The lower housing half of a fibre-optic module takes 5 W to a heat sink on its underside, at 0 to 70 °C; 50,000 a year. From front face (x), centreline (y) and nose underside (z), a cage takes it from x 19.4 to 71.8, 18.35 wide, heat face at z 1.3, a stop at x 67.6 and side flaps at x 38 holding 125 N, as must two LC plugs at y ±3.125, z 6.55. At z 6.55 it meets a cover and a 1.0 mm board pushing forward with 60 N; below hang optical boxes to z 3.1 and a chip to z 5.65, over 0.8 mm heat pads, and 4.2 mm receptacle flanges at x 12.9 to 14.5; 0.5 mm release arms at y ±8.9 (±8.0 at the flaps), z 2.65 (2.05 at x 36.1 to 37.6) to 8.25, slide 1.5 mm forward against 1.4 mm springs. A 0.5 mm bridge at x 0 to 7.1, z 0 to 0.5 joins the arms and comes to rest against the nose. A gasket fills x 12.1 to 12.9 before the flanges, and absorber pads lie under the board at x 62.2 to 64, down to z 5.75.

Thin walls, many small seats and 50,000 a year point to die-cast zinc, nickel plated so that it makes good contact with the cage. The shell ends at the ports' axis, so the bays open upward; only the keyways for the plug latches need a slide.

The floor is 1.0 mm thick, which puts it at z 2.3, right for the boxes' pads. A pedestal rises to z 4.85 for the chip's. Side grooves take the arms, with a slot below for each arm's deeper end, and deepen by 0.9 mm towards square shoulders at x 38. One shoulder face of about 0.64 x 1.85 mm carries 125 N at 106 MPa.

Two 1.2 mm posts stop the board. One alone, loaded at half height, sees 177 MPa at 60 N, under zinc's yield of about 220 MPa. Raised keys beside the ports and a rear boss are drilled for M1.6 threads. The stop recess is 11 mm wide and 1.4 deep.

The part in CadQuery (millimetres):

```python
"""Shell."""

from math import radians, tan

import cadquery as cq

WIDTH, HEIGHT, PLUG_IN = 18.35, 8.5, 52.4
NOSE, NOSE_RISE = 19.4, 1.5
BASE = 1.3  # the heat face, above the nose's underside
HALF, TOP, TIP = WIDTH / 2, BASE + HEIGHT, NOSE + PLUG_IN
STOP, STOP_W, STOP_DEEP = TIP - 4.2, 11, 1.4  # recess for the cage's stop tab
SHOULDER = STOP - 29.6  # the cage's flaps catch here
RELIEF, RELIEF_ANGLE = 0.25, 30  # the shoulders' bevel, which a lifted flap rides over
CARD_T = 1.0
SEAM = TOP - 2.25 - CARD_T  # shell and cover meet in the plane of the card's face
WALL_END = 64.1
LIP_T = 2.4
LEAD = 0.4
FLOOR = BASE + 1
END_WALL = 2
DRAFT, CORE_DRAFT, SHUT_DRAFT, PLAY = 0.6, 2, 3, 0.1
PORT, PORT_PITCH, CATCH = 4.69, 6.25, 2
PORT_END = CATCH + 9.1
PORT_CORNER = 0.15
RAIL_GAP, EARS_W, LEVER_W = 3.45, 4.55, 2.6  # the keyway: between the rails that carry the plug, for its ears, for its lever
RAIL_DEEP, EARS_DEEP, LATCH_DEEP, LATCH_END = 2.8, 3.6, 5.1, 7  # where each ends, from the port's axis; the catch pocket's rear
PORTS = (-PORT_PITCH / 2, PORT_PITCH / 2)  # transmit, receive
RIB = 1
RIB_LEAD = 0.3
SADDLE_D = 3.15
PAD_T = 1
SQUEEZE = 0.2
FLANGE_D = 4.2
FLANGE_L = 1.6
CHAMBER = PORT_END + RIB
FLANGE_X = CHAMBER + PAD_T - SQUEEZE
CHAMBER_END, CHAMBER_HALF = FLANGE_X + FLANGE_L, 5.4
BOX_X = 17.5
BOARD_NECK = 6.05
BOARD_WIDENS = 41.4
ROOM, LEDGE, POST_D, POST_X, POST_Y = BOARD_NECK + PLAY, 7.4, 1.2, 62.2, 7.65
CHIP_X, CHIP, CHIP_T = 43.5, 8, 0.9
TONGUE_W, TONGUE_END = 0.7, BOARD_WIDENS - 2 * PLAY
TONGUE_Y = ROOM + TONGUE_W / 2
EXIT_W = 13.6
SCREW_D = 1.6
SCREW_L = 5
SINK = 0.7
NOSE_SCREW_X, NOSE_SCREW_Y, REAR_SCREW_X = 13, 6.9, 62.8
KEY_L = 3.6
KEY_BEVEL = 1.1
BOSS_D = 3.7
TAP_PAST = 0.6
SCREWS = [(NOSE_SCREW_X, -NOSE_SCREW_Y, TOP + NOSE_RISE - SINK), (NOSE_SCREW_X, NOSE_SCREW_Y, TOP + NOSE_RISE - SINK), (REAR_SCREW_X, 0, TOP - SINK)]
SHEET, BEND_R, STROKE, RUN = 0.5, 0.5, 1.5, 0.15  # RUN: its clearance on each side
ARM_Y, ARM_Z, ARM_H, BRIDGE_L = 8.9, 5.45, 5.6, 7.1  # ARM_Y: the middle of the sheet
ARM_LOW, ARM_HIGH, ARM_END = ARM_Z - ARM_H / 2, ARM_Z + ARM_H / 2, SHOULDER - 0.4
GROOVE, GROOVE_TOP = ARM_Y - SHEET / 2 - RUN, ARM_HIGH + RUN
KEY_TOP = GROOVE_TOP - PLAY  # the nose seats on the seam, not on the keys
DIP, DIP_FROM, DIP_TO = 0.9, 29, 35
LUG_X = ARM_END - 1.5
LUG_H = 0.6
LUG_PLAY = 0.05
FINGER_END = 40.3
FINGER_H = 1.9
LANCE_X = 25
LANCE_W = 1.2
SPRING_X = 18


def both_sides(half):
    """The closed outline of which half lies at +y."""
    return [*((x, -y) for x, y in half), *reversed(half)]


def oblong(x0, x1, width, y=0):
    return [(x0, y - width / 2), (x1, y - width / 2), (x1, y + width / 2), (x0, y + width / 2)]


def prism(outline, z0, z1, angle=DRAFT, corner=0, end=0):
    """An outline carried from z0 to z1, narrowing by its draft; corner rounds its corners, end its far edges."""
    plan = cq.Sketch().polygon([*outline, outline[0]])
    if corner:
        plan = plan.vertices().fillet(corner)
    part = cq.Workplane("XY").placeSketch(plan).extrude(abs(z1 - z0), taper=angle)
    if end:
        part = part.faces(">Z").edges().fillet(end)
    if z1 < z0:
        part = part.mirror("XY")
    return part.translate((0, 0, z0))


# The walls: beside the release arms, between the dips, behind the shoulders
WALL_PLANS = [
    both_sides([(0, GROOVE), (DIP_FROM - STROKE, GROOVE), (2 * DIP_TO - DIP_FROM - STROKE, GROOVE - 2 * DIP)]),
    oblong(DIP_FROM, SHOULDER + 1, 2 * (GROOVE - DIP)),
    both_sides([(SHOULDER, HALF - RELIEF), (SHOULDER + RELIEF / tan(radians(RELIEF_ANGLE)), HALF), (WALL_END - LEAD, HALF), (WALL_END, HALF - LEAD)]),
]
ROOM_END, FLARE = WALL_END - END_WALL, LEDGE - ROOM
ROOM_PLAN = both_sides([(CHAMBER_END + RIB, ROOM), (BOARD_WIDENS + 2 * PLAY, ROOM), (BOARD_WIDENS + 2 * PLAY + FLARE, LEDGE), (ROOM_END - FLARE, LEDGE), (ROOM_END, ROOM)])


def port_room():
    """What the casting leaves free for plugs, receptacles and gasket."""
    room = prism(oblong(CHAMBER, CHAMBER_END, 2 * CHAMBER_HALF), SEAM, SEAM - (FLANGE_D / 2 + PLAY), corner=0.4, end=0.3)
    ramp = (  # a ramp squeezes the gasket as it goes in
        cq.Workplane("XZ")
        .polyline([(CHAMBER - RIB_LEAD, SEAM), (CHAMBER + 2 * RIB_LEAD, SEAM), (CHAMBER + 2 * RIB_LEAD, SEAM - 6 * RIB_LEAD)])
        .close()
        .extrude(CHAMBER_HALF - PLAY, both=True)
    )
    room = room.union(ramp)
    for y in PORTS:
        room = room.union(prism(oblong(-1, PORT_END, PORT, y), SEAM, SEAM - PORT / 2, corner=PORT_CORNER, end=0.1))
        saddle = cq.Workplane("YZ", origin=(PORT_END - 1, y, SEAM)).circle(SADDLE_D / 2).extrude(BOX_X - PORT_END + 1)
        room = room.union(saddle)
    return room


def catch_pocket(y):
    """The ears of a plug's latch spring into it."""
    return prism(oblong(CATCH, LATCH_END, PORT, y), SEAM, SEAM - LATCH_DEEP, corner=PORT_CORNER, end=0.1)


def latch_way(y):
    """Ears and lever pass beneath the port's rails to the catch pocket."""
    way = cq.Workplane("XY")
    for width, deep in ((EARS_W, EARS_DEEP), (LEVER_W, LATCH_DEEP)):
        slot = cq.Workplane("XY").box(CATCH + 2, width, deep - RAIL_DEEP).edges("|X").fillet(0.1)
        way = way.add(slot.translate((CATCH / 2, y, SEAM - (RAIL_DEEP + deep) / 2)))
    return way.combine()


def key_plan(side, outer):
    """A nose screw's key; the bevel leaves the cover a wall at the port's corner."""
    x0, x1, inner = NOSE_SCREW_X - KEY_L / 2, NOSE_SCREW_X + KEY_L / 2, CHAMBER_HALF + PLAY
    return [(x, side * y) for x, y in ((x0, inner + KEY_BEVEL), (x0 + KEY_BEVEL, inner), (x1, inner), (x1, outer), (x0, outer))][::side]


def lug_slot(side, rail, play):
    """The slot in a rail's face in which a lug runs; its outer wall keeps the spring from spreading the arm."""
    inner, outer = GROOVE - DIP, ARM_Y - DIP + SHEET / 2 + play
    return prism(oblong(LUG_X - STROKE - 2 * RUN, SHOULDER, outer - inner, side * (inner + outer) / 2), rail, rail - LUG_H, CORE_DRAFT, 0.2)


def stop_recess():
    return prism(oblong(STOP, TIP + 2, STOP_W), BASE, BASE + STOP_DEEP, SHUT_DRAFT, 0.4)


def lead_in(x, z):
    """The wedge that bevels a leading edge of the heat face."""
    return cq.Workplane("XZ").polyline([(x - LEAD, z), (x + 1, z), (x, z + LEAD)]).close().extrude(2 * WIDTH, both=True)


def shell_casting():
    shell = prism(WALL_PLANS[0], BASE, SEAM)
    for plan in WALL_PLANS[1:]:
        shell = shell.union(prism(plan, BASE, SEAM))
    shell = shell.union(prism(oblong(BRIDGE_L, TIP, WIDTH), BASE, ARM_LOW - RUN))  # rails under the arms
    shell = shell.union(prism(oblong(WALL_END - 1, TIP, WIDTH), BASE, BASE + LIP_T))
    shell = shell.faces(">X").edges("<Y or >Y").chamfer(LEAD)  # the tip's sides
    shell = shell.cut(lead_in(TIP, BASE))
    shell = shell.union(prism(oblong(BRIDGE_L, NOSE, WIDTH), BASE, 0))
    shell = shell.union(prism(oblong(0, BRIDGE_L + 1, 2 * GROOVE), BASE, SHEET + RUN, end=BEND_R))  # seat of the bridge
    shell = shell.cut(stop_recess())
    # Room for optics and board, with a pedestal under the retimer and seats for the absorbers
    shell = shell.cut(prism(ROOM_PLAN, SEAM, FLOOR, CORE_DRAFT, 0.8, 0.4))
    shell = shell.union(prism(oblong(CHIP_X - CHIP / 2, CHIP_X + CHIP / 2, CHIP), FLOOR, SEAM - CHIP_T - PAD_T + SQUEEZE, CORE_DRAFT, 0.8))
    reach = CHIP / 2 + PLAY
    foot = cq.selectors.BoxSelector((CHIP_X - reach, -reach, FLOOR - PLAY), (CHIP_X + reach, reach, FLOOR + PLAY))
    shell = shell.edges(foot).fillet(0.4)
    shell = shell.cut(prism(oblong(ROOM_END - 2, WALL_END + 1, EXIT_W), SEAM, SEAM - PAD_T + SQUEEZE))
    boss = cq.Workplane("XY", origin=(REAR_SCREW_X, 0, FLOOR)).circle(BOSS_D / 2).extrude(SEAM - FLOOR, taper=CORE_DRAFT)
    shell = shell.union(boss)
    for y in (-POST_Y, POST_Y):
        post = cq.Workplane("XY", origin=(POST_X, y, SEAM)).circle(POST_D / 2).extrude(CARD_T, taper=CORE_DRAFT)
        shell = shell.union(post)
    # Ports, with rails that carry the plugs and catches for their latches
    shell = shell.cut(port_room())
    for y in PORTS:
        shell = shell.cut(prism(oblong(-1, PORT_END - 2 * PLAY, RAIL_GAP, y), SEAM, SEAM - EARS_DEEP, corner=0.4))
        shell = shell.cut(catch_pocket(y)).cut(latch_way(y))
    for side in (-1, 1):
        shell = shell.union(prism(key_plan(side, GROOVE - 0.05), SEAM, KEY_TOP, CORE_DRAFT, 0.4))
        shell = shell.union(prism(oblong(CHAMBER_END, TONGUE_END, TONGUE_W, side * TONGUE_Y), SEAM, SEAM + CARD_T, corner=0.3))
        shell = shell.cut(prism(oblong(SPRING_X, LANCE_X + SHEET + 2 * RUN, 4, side * (ROOM + TONGUE_W + 2)), SEAM, ARM_Z - LANCE_W / 2 - 2 * RUN))
        shell = shell.cut(prism(oblong(ARM_END, FINGER_END + 2 * RUN, 4, side * (GROOVE - DIP + 2)), SEAM, ARM_Z - FINGER_H / 2 - RUN))
        shell = shell.cut(lug_slot(side, ARM_LOW - RUN, LUG_PLAY))
    return shell


shell = shell_casting()
for x, y, z in SCREWS:
    shell = shell.cut(cq.Workplane("XY", origin=(x, y, z)).circle(SCREW_D / 2).extrude(-(SCREW_L + TAP_PAST)))

result = shell
```
